A firefighting robot has a thin deck cover over its steel hull. Small lugs along the top edges of the hull's side walls hold the cover's skirts.

Measure up from the wall's top edge and inward from its outer face.

- The wall is mild steel, 10 mm thick.
- The skirt is 2 mm sheet. Its outer face is flush with the wall's.
- An M6 × 10 button screw enters from outside, 24 mm up, through a 7 mm hole in the skirt.
- A hull lid lies 12 mm inward; the lug must stay clear of it.
- Allow 100 N in any direction at the screw.
- The cover comes off for repairs, so the thread is used repeatedly.
- Outdoors, wet with fire water.
- 2,000 a year.

The lug has to stand on the wall, back the skirt and offer a thread that lasts. I cut it from S235 plate by laser, because it is then welded to a mild steel wall. Bare, it would rust in fire water, so it is painted with the hull, and the screw is set in anaerobic compound, fresh each time, which keeps water out of the thread.

The thickness follows from the skirt: 10 − 2 = 8 mm. The sheet lies flat on the lug and still finishes flush with the hull, while the lug's inner face stays 2 mm from the lid. The M6 thread goes right through, so the 10 mm screw has 8 mm of engagement after the sheet.

The plate is 30 mm wide and 36 mm high, which leaves 12 mm above the screw's centre. A sideways 100 N at the screw bends the foot with 2.4 Nm, or 7.5 MPa on a 30 × 8 section. The two upper corners are rounded to 8 mm; the lower edge stays straight for the weld. The bead on the outer side is dressed flush with the lug, or it would hold the skirt off. The hole is drilled and tapped after cutting.

The part in FreeCAD (millimetres):

```python
"""Deck lug, drawn lying flat: y runs up from the wall's top edge, x along the wall, and z through the thickness, from either face."""

import FreeCAD as App
import Part
from FreeCAD import Vector

WALL = 10
HULL_TOP = 322
DECK_T = 2
DECK_SCREW_Z = 346

DECK_LUG_T = WALL - DECK_T

piece = Part.makeBox(30, 36, DECK_LUG_T, Vector(-15, 0, 0))
corners = [e for e in piece.Edges
           if abs(e.CenterOfMass.x) > 14.99 and e.CenterOfMass.y > 35.99]
piece = piece.makeFillet(8, corners)

# threads stand at their major diameter
hole = Part.makeCylinder(6 / 2, DECK_LUG_T + 2, Vector(0, DECK_SCREW_Z - HULL_TOP, -1))

result = piece.cut(hole)
Part.show(result)
```
